- Rear driving wheel of a 9.8 kg robotic mower, without tyre, hub insert and cap. Datum: the wheel's inner face, z outward.
- Tyre: soft, moulded on afterwards over 32 mm width; tread and lugs take the outer 9 mm of a 108 mm rolling radius.
- Hub insert: steel hexagon, 17 mm across flats, from z 6 to 21, then a Ø12 spigot to z 24. A Ø18 washer lies on the spigot's end.
- Drive housing: its Ø26 nose reaches in to z 4.5.
- Cap: Ø189 dish resting at z 31; five hooks, about 6 mm wide, their outer faces at radius 40.9, catch at z 6.
- Loads: 4.5 N m peak torque; 192 N radially when the mower is set down hard.
- Wet grass, mud, sun.
- Quantity: 80,000 a year.

A wheel this size must be light, stiff and indifferent to water. Glass-filled polypropylene does that cheaply, and nylon would swell.

- **Web.** It is 4 mm thick, from z 6 to 10. That clears the drive's nose by 1.5 mm and gives the cap's hooks their edge, through five windows.
- **Spokes.** Ten ribs rise from the web to z 31 near the rim, where the cap rests on them. With a ring at mid-radius they stiffen the web against side loads.
- **Hub.** A hexagonal pocket takes the insert. At 4.5 N m the flats press with about 6 MPa at their ends. A 3 mm floor at z 21 to 24 lies between insert and washer, while the steel spigot carries the nut's force.
- **Rim.** Its radius is 99 mm at mid-width and 0.2 mm less at the edges. The mould parts at this crown, and the tyre later hides the gate.

The part in build123d (millimetres):

```python
"""Drive wheel. z = 0 is its inner face."""

import math
from build123d import *

RIB = 2
DRAFT = 1
RIB_DRAFT = 0.6
WHEEL_WIDE = 32
RIM_R = 99
WEB_Z, HUB_AF, HUB_SPIGOT, HUB_SEAT = (6, 10), 17, 12, (21, 24)  # from the inner face
CAP_Z = (31, 41)
SLOTS = 5
SLOT_R = (40, 86)


def tan(degrees):
    return math.tan(math.radians(degrees))


def polar(r, degrees, x=0, y=0):
    return x + r * math.cos(math.radians(degrees)), y + r * math.sin(math.radians(degrees))


def around(count, start=0):
    return [start + 360 * k / count for k in range(count)]


def oblong(long, wide, r, x=0, y=0):
    return [(x + a * long / 2, y + b * wide / 2, r) for a, b in ((-1, -1), (1, -1), (1, 1), (-1, 1))]


def rounded(points, radii, closed=True):
    """Straight lines through points, their corners rounded."""
    points, corners = [Vector(p) for p in points], []
    for k, (p, r) in enumerate(zip(points, radii)):
        if r <= 0 or not closed and k in (0, len(points) - 1):
            corners.append((p, None, p))
            continue
        a, b = (points[k - 1] - p).normalized(), (points[(k + 1) % len(points)] - p).normalized()
        half = math.acos(a.dot(b)) / 2
        corners.append((p + a * (r / math.tan(half)), p + (a + b).normalized() * (r / math.sin(half) - r), p + b * (r / math.tan(half))))
    edges = []
    for k, (start, middle, end) in enumerate(corners):
        if middle is not None:
            edges.append(Edge.make_three_point_arc(start, middle, end))
        if closed or k < len(corners) - 1:
            edges.append(Edge.make_line(end, corners[(k + 1) % len(corners)][0]))
    return Wire(edges)


def plan(corners, z=0, grow=0):
    """A level face from counter-clockwise corners (x, y, radius), offset outward by grow."""
    flat, points, radii = [Vector(c[0], c[1], z) for c in corners], [], []
    for k, p in enumerate(flat):
        a, b = (p - flat[k - 1]).normalized(), (flat[(k + 1) % len(flat)] - p).normalized()
        out = (a + b).cross(Vector(0, 0, 1)) / (1 + a.dot(b))
        r = corners[k][2] if len(corners[k]) > 2 else 0
        points.append(p + out * grow)
        radii.append(max(r + math.copysign(1, a.cross(b).Z) * grow, 0.3) if r else 0)
    return Face(rounded(points, radii))


def profile(*corners, y=0):
    """An upright face from corners (x or r, z, radius), to revolve or to extrude along y."""
    return Face(rounded([(c[0], y, c[1]) for c in corners], [c[2] if len(c) > 2 else 0 for c in corners]))


def across(corners, y0, y1):
    """A side profile drawn out from y0 to y1."""
    return Solid.extrude(profile(*corners, y=y0), (0, y1 - y0, 0))


def turned(*corners, at=(0, 0, 0)):
    return Solid.revolve(profile(*corners), 360, Axis.Z).moved(Location(Vector(at)))


def drafted(corners, z0, z1, draft=DRAFT, grow=0):
    """A prism that narrows from z0 toward z1."""
    faces = plan(corners, z0, grow), plan(corners, z1, grow - abs(z1 - z0) * tan(draft))
    return Solid.make_loft([f.outer_wire() for f in faces], ruled=True)


def peg(d, z0, z1, at=(0, 0), draft=RIB_DRAFT):
    """A boss, pin or hole of diameter d at z0 that narrows toward z1."""
    return turned((0, z0), (d / 2, z0), (d / 2 - abs(z1 - z0) * tan(draft), z1), (0, z1), at=at[:2])


def bore(d, z0, z1, at=(0, 0)):
    return peg(d, z0, z1, at, 0)


def block(x0, x1, y0, y1, z0, z1):
    return Solid.make_box(abs(x1 - x0), abs(y1 - y0), abs(z1 - z0), Plane((min(x0, x1), min(y0, y1), min(z0, z1))))


def rib(a, b, root, tip, t=RIB):
    """A drafted rib from a to b in plan, t thick at its tip."""
    a, b = Vector(a), Vector(b)
    way = Location((a + b) / 2, (0, 0, math.degrees(math.atan2(b.Y - a.Y, b.X - a.X))))
    return drafted(oblong((b - a).length, t, 0), tip, root, -RIB_DRAFT).moved(way)


def spun(shape, angles):
    return [shape.rotate(Axis.Z, a) for a in angles]


def common(shape, *others):
    for other in others:
        shape = Compound(shape.intersect(other).solids())
    return shape


def hexagon(af, x=0, y=0):
    return [polar(af / math.sqrt(3), a, x, y) for a in around(6)]


HOOK_R = SLOT_R[0] + 0.9  # outer face of the wheel cap's hooks

(web0, web1), mid = WEB_Z, WHEEL_WIDE / 2
spoke = common(across([(10, web1 - 1), (RIM_R - 2, web1 - 1), (RIM_R - 2, CAP_Z[0]), (74, CAP_Z[0]), (10, HUB_SEAT[0])], -3, 3), rib((0, 0), (110, 0), web0, CAP_Z[0], 2.2))
with BuildPart() as wheel:
    revolve(profile((0, web0), (RIM_R - 3.5, web0, 1.5), (RIM_R - 3.35, 0), (RIM_R - 0.2, 0), (RIM_R, mid), (RIM_R - 0.2, WHEEL_WIDE), (RIM_R - 3.2, WHEEL_WIDE), (RIM_R - 3.5, web1, 1.5), (0, web1)), Axis.Z)
    add([drafted(hexagon(HUB_AF + 7), web1 - 1, HUB_SEAT[1]), *spun(spoke, around(2 * SLOTS, 90 / SLOTS))])
    revolve(profile((59, web1 - 1), (61.3, web1 - 1), (61.15, web1 + 10), (59.15, web1 + 10)), Axis.Z)
    add([drafted(hexagon(HUB_AF + 0.05), HUB_SEAT[0], web0, -0.5), bore(HUB_SPIGOT + 0.2, 0, WHEEL_WIDE)], mode=Mode.SUBTRACT)
    add(spun(block(HOOK_R - 3.2, HOOK_R + 0.35, -4, 4, web0, web1), around(SLOTS)), mode=Mode.SUBTRACT)

result = wheel.part
```
